- The column of a floor pedestal, between a pressed steel base and a threaded steel cap.
- Lower end: on a flat round seat, 48.5 mm across, 3 mm above the slab.
- Upper end: carries the cap's flat underside, 103 mm above the slab. The cap is 60 mm across and has a central spigot, 40 mm in diameter, reaching 9 mm down inside.
- An M16 bolt hangs on the axis and moves up and down; its head is 27.7 mm across corners.
- Both joints are permanent and made from outside.
- Worst loads: 22 kN along the axis, or 4.45 kN acting 27 mm off it.
- Dry indoor use, 240,000 a year.

The neighbours fix the length at 100 mm and leave the section open. It must fit the 48.5 mm seat and clear the 40 mm spigot. Stock S235 tube, 48 mm with a 2.5 mm wall, does both: the 43 mm bore leaves 1.5 mm all round the spigot, enough for the tube's inner seam, and the bolt's head passes freely.

The wall section is 357 mm², so 22 kN gives 62 MPa. The off-axis load gives 4,450 x 27 / 3,865 = 31 MPa in bending plus 12 in compression. Both are far below the 235 MPa yield.

S235 welds readily, and the cap overhangs the tube by 6 mm, which leaves a ledge for an outside fillet. The tube is sawn square, since its ends set the cap level, then deburred. It needs no other machining. Powder coat goes on after welding.

The model, in FreeCAD:

```python
"""Tube. Its origin is the middle of its lower end, 3 mm above the slab."""

import FreeCAD as App
import Part
from FreeCAD import Vector

TUBE_D, TUBE_L = 48, 100
TUBE_T = 2.5

outer = Part.makeCylinder(TUBE_D / 2, TUBE_L)
bore = Part.makeCylinder(TUBE_D / 2 - TUBE_T, TUBE_L)

result = outer.cut(bore)
Part.show(result)
```
